A toddler must not reach the two AAA cells in a toy's back, and this cover keeps them in. With y measured rearward from the toy's seam plane and z from its shoulder axis, it fills an opening from x = -27.45 to 27.45 and z = -17.45 to 7.55, with a round lobe of 7.9 mm at z = 10.9, flush with a back of 150 mm spherical radius whose highest point is y = 25 at z = -12. Below the opening's lower edge are two pockets at x = ±14, each 6.4 mm wide, about 2 deep and open from y = 19.5 to 22. Under the lobe the toy has a seat at y = 19.4, against which the screw clamps the cover. The M2.5 screw in the lobe has a 5 mm head seated at y = 20.8 and a 1.8 mm neck, and must stay with the cover; the cells reach y = 18.2, the pull is 70 N, and 100,000 are made a year.

The cover has to match the back in colour and curve, so it is ABS, injection moulded, 1.6 mm thick and following the 150 mm sphere with 0.15 mm of gap round its edge.

Two tabs hook into the lower pockets, and one screw closes the top, so a parent handles a single fastener. Each tab is 6 mm wide, 1.4 thick and reaches 1.8 mm past the edge. With all 70 N on the tabs, each sees at most 35 × 1.8/1.96 = 32 MPa where it leaves the edge. That is near the limit for ABS and needs a pull test. The post that joins each tab to the cover has a longer lever and carries the pull as well, so it is thicker, 6 × 2 mm. Its middle lies 2.8 mm from the tab's tip, and it sees up to 35 × 2.8/4 + 35/12 = 27 MPa. At the tab's own 1.4 mm it would see 35 × 2.5/1.96 + 35/8.4 = 49 MPa, and ABS yields at 40 to 45. The extra 0.6 mm goes inward, where the opening has room behind the cells. As the posts are thicker than the 1.6 mm wall, they may leave faint sink marks on the outside.

The screw's head sinks into a cup with a 1.4 mm floor. The hole there is 2.0 mm: the 2.5 mm thread is wound through it once, and then the 1.8 mm neck hangs free and cannot drop out.

Two ribs inside end at y = 18.45, just clear of the cells, and keep them from jumping off their contacts in a fall.

The part in CadQuery (millimetres):

```python
"""Battery door."""

import math
import cadquery as cq

RIB = 1.2
RIB_DRAFT = 0.6
PLAY = 0.2
WELL_D = 5.5
HALF_DEPTH, CROWN_R = 25, 150
TORSO_HALF, TORSO_TOP, TORSO_BOTTOM = 38.8, 18.3, -23.2
TORSO_CROWN_Z, TORSO_EDGE_R, TORSO_DRAFT = -12, 4, 1.5
CELL_D = 10.3
CELL_Y = 13
CELL_ROWS = (-10.4, 0.4)
DOOR_BOX = (-27.3, 27.3, -17.3, 7.4)
DOOR_T = 1.6
DOOR_TABS = (-14, 14)
DOOR_TAB_W = 6
DOOR_TAB_Y = (20.5, 21.9)
DOOR_SCREW_Z, DOOR_CUP_D, DOOR_HEAD_Y, DOOR_SEAT_Y = 10.9, 7.6, 20.8, 19.4
DOOR_HOLE_D = 2


def block(x0, x1, z0, z1, y0, y1):
    return cq.Workplane("XY").box(x1 - x0, y1 - y0, z1 - z0, centered=False).translate((x0, y0, z0))


def rod(x, z, d, y0, y1, draft):
    """A round post or hole along y, d across at y0, that widens toward y1 by the draft."""
    end_r = d / 2 + (y1 - y0) * math.tan(math.radians(draft))
    return cq.Workplane(obj=cq.Solid.makeCone(d / 2, end_r, y1 - y0, cq.Vector(x, y0, z), cq.Vector(0, 1, 0)))


def crown(inset):
    return cq.Workplane("XY", origin=(0, HALF_DEPTH - CROWN_R, TORSO_CROWN_Z)).sphere(CROWN_R - inset)


def torso_outline():
    top, waist, low = (TORSO_HALF, 16), (TORSO_HALF, -16.8), (29, -21.1)
    outline = (
        cq.Sketch()
        .arc(top, (0, TORSO_TOP), (-top[0], top[1]))
        .segment((-top[0], top[1]), (-waist[0], waist[1]))
        .segment((-waist[0], waist[1]), (-low[0], low[1]))
        .arc((-low[0], low[1]), (0, TORSO_BOTTOM), low)
        .segment(low, waist)
        .segment(waist, top)
        .assemble()
    )
    for (x, z), r in [(top, 6), (waist, 7), (low, 20)]:
        corners = cq.selectors.BoxSelector((-x - 0.1, z - 0.1, -1), (x + 0.1, z + 0.1, 1))
        outline = outline.reset().vertices(corners).fillet(r)
    return outline.reset()


def torso_body():
    """The rear half of the torso."""
    rear = cq.Plane(origin=(0, 0, 0), xDir=(-1, 0, 0), normal=(0, 1, 0))
    return (
        cq.Workplane(rear)
        .placeSketch(torso_outline())
        .extrude(HALF_DEPTH + 1, taper=TORSO_DRAFT)
        .intersect(crown(0))
        .faces("%SPHERE")
        .edges()
        .fillet(TORSO_EDGE_R)
    )


def door_slab(depth):
    """The door's outline, from outside down to a depth under the back."""
    x0, x1, z0, z1 = DOOR_BOX
    screw_end = (
        cq.Workplane("XZ", origin=(0, 15, DOOR_SCREW_Z - 2))
        .slot2D(4 + DOOR_CUP_D, DOOR_CUP_D, 90)
        .extrude(-12)
    )
    return block(x0, x1, z0, z1, 15, 27).edges("|Y").fillet(2).union(screw_end).cut(crown(depth))


def make_battery_door():
    door = (
        door_slab(DOOR_T)
        .union(rod(0, DOOR_SCREW_Z, DOOR_CUP_D - 0.2, DOOR_SEAT_Y, 22.6, 1))
        .intersect(torso_body())
        .cut(rod(0, DOOR_SCREW_Z, WELL_D - PLAY, DOOR_HEAD_Y, 27, 1))
        .cut(cq.Workplane("XZ", origin=(0, 15, DOOR_SCREW_Z)).circle(DOOR_HOLE_D / 2).extrude(-12))
    )
    rib_y0, rib_y1 = CELL_Y + CELL_D / 2 + 0.3, 23.6
    grow = (rib_y1 - rib_y0) * math.tan(math.radians(RIB_DRAFT))
    rib_z0, rib_z1 = CELL_ROWS[0] - 3, CELL_ROWS[1] + 3
    for x in DOOR_TABS:
        x0, x1, z = x - DOOR_TAB_W / 2, x + DOOR_TAB_W / 2, DOOR_BOX[2]
        door = door.union(block(x0, x1, z, z + 2, DOOR_TAB_Y[0], 23.2))  # the post is thicker than its tab: it has a longer lever, and the pull too
        door = door.union(block(x0, x1, z - 1.8, z + 1.4, *DOOR_TAB_Y))
        rib = (
            cq.Workplane("XZ", origin=(x / 2, rib_y1, (rib_z0 + rib_z1) / 2))
            .rect(RIB + 2 * grow, rib_z1 - rib_z0 + 2 * grow)
            .extrude(rib_y1 - rib_y0, taper=RIB_DRAFT)
        )
        door = door.union(rib)
    return door


result = make_battery_door()
```
